Two upright rods, 156 mm apart, guide a lifting carriage in a laboratory machine. They also tie the tower's top plate to the floor plate. 1,200 rods a year.

- The floor plate's top and the top plate's underside must be held 471.9 mm apart.
- Floor plate: 6.35 mm thick, with a 10.5 mm hole for adjustment. Top plate: a 10 mm bore, 7.9 mm deep. An M6 screw enters through each, with a washer 17 mm wide and 3 mm thick under its head.
- The carriage runs on bronze bushes 44 mm long, for a 15.875 mm rod, with 0.045 mm of play over the 28 mm that is pressed into the carriage and 0.085 mm beyond. Its lowest bush centre is 96 mm above the floor plate, and the stroke is 185 mm.
- The lift pushes 75 mm off the plane of the rods: 210 N, shared by both.
- The carriage may tilt by at most 2 mrad.
- Motion: 15 mm/s, agitating 1,600 h a year for ten years, greased.

Years of short strokes over the same few millimetres call for a hard, smooth surface. Hardened and ground shafting is bought at 15.875 mm, sawn, and turned only at its ends.

Each rod takes 210 x 75/2 = 7,900 N mm. Over its section modulus of 393 mm³ that is 20 MPa, so stiffness decides. With the carriage at its lowest and the ends taken as hinged, the rod slopes by about 1 mrad, half of what is allowed. The bushes are close to the rod only where the carriage grips them, so their play adds 0.045/28, another 1.6 mrad. The carriage tilts by about 2.6 mrad, which misses the 2 mrad allowed; rigidly clamped ends would halve the rod's slope and still leave 2.1 mrad. The rod can stay, but the bushes must change: made with a smaller bore and reamed through once they are pressed in, to at most 0.025 mm of play. That adds 0.025/44, or 0.6 mrad, and makes 1.6 mrad in all. Wear eats into the rest, so the play must be measured every year and the bushes renewed at 0.04 mm, where the carriage tilts by 1.9 mrad.

The shoulders are 471.9 mm apart and set the distance between the plates. Each end has a spigot of 9.98 mm, 5 mm long. The upper one locates in the top plate's bore. In the floor plate's wider hole the lower one can shift, so the foot is tightened where the lowered carriage puts it. Both ends are tapped M6, 16 mm deep. The shoulders have 0.8 mm chamfers, so that bushes slide on without damage.

The part in CadQuery (millimetres):

```python
"""Guide rod."""

import math
import cadquery as cq


def tan(angle):
    return math.tan(math.radians(angle))


PITCH = {3: 0.5, 4: 0.7, 5: 0.8, 6: 1.0, 8: 1.25}
SHEET = 1.9
ROD_THREAD = (6, 16)
BASE_Z = 10
FLOOR_Z = BASE_Z + SHEET
FLOOR_T = 6.35
FLOOR = FLOOR_Z + FLOOR_T
DRUM_TOP = 506
ROD_D = 15.875
ROD_SPIGOT = 10
ROD_SPIGOT_L = 5
TOP_T = 15.88
TOP_Z = DRUM_TOP - TOP_T
ROD_L = TOP_Z - FLOOR


def tapped(d, depth):
    """A blind thread over its tap hole, which is three pitches deeper."""
    tap_r = round(d - PITCH[d], 1) / 2
    tap_depth = depth + 3 * PITCH[d]
    return (
        cq.Workplane("XZ")
        .polyline([
            (0, 0.5),
            (d / 2, 0.5),
            (d / 2, -depth),
            (tap_r, -depth),
            (tap_r, -tap_depth),
            (0, -tap_depth - tap_r / tan(59)),
        ])
        .close()
        .revolve(360, (0, 0), (0, 1))
    )


r, s = ROD_D / 2, ROD_SPIGOT / 2 - 0.01

spigots = (
    cq.Workplane("XY", origin=(0, 0, -ROD_SPIGOT_L))
    .circle(s)
    .extrude(ROD_L + 2 * ROD_SPIGOT_L)
    .faces("<Z or >Z")
    .edges()
    .chamfer(0.5)
)
thread = tapped(*ROD_THREAD)

result = (
    cq.Workplane("XY")
    .circle(r)
    .extrude(ROD_L)
    .faces("<Z or >Z")
    .edges()
    .chamfer(0.8)
    .union(spigots)
    .cut(thread.rotate((0, 0, 0), (1, 0, 0), 180).translate((0, 0, -ROD_SPIGOT_L)))
    .cut(thread.translate((0, 0, ROD_L + ROD_SPIGOT_L)))
)
```
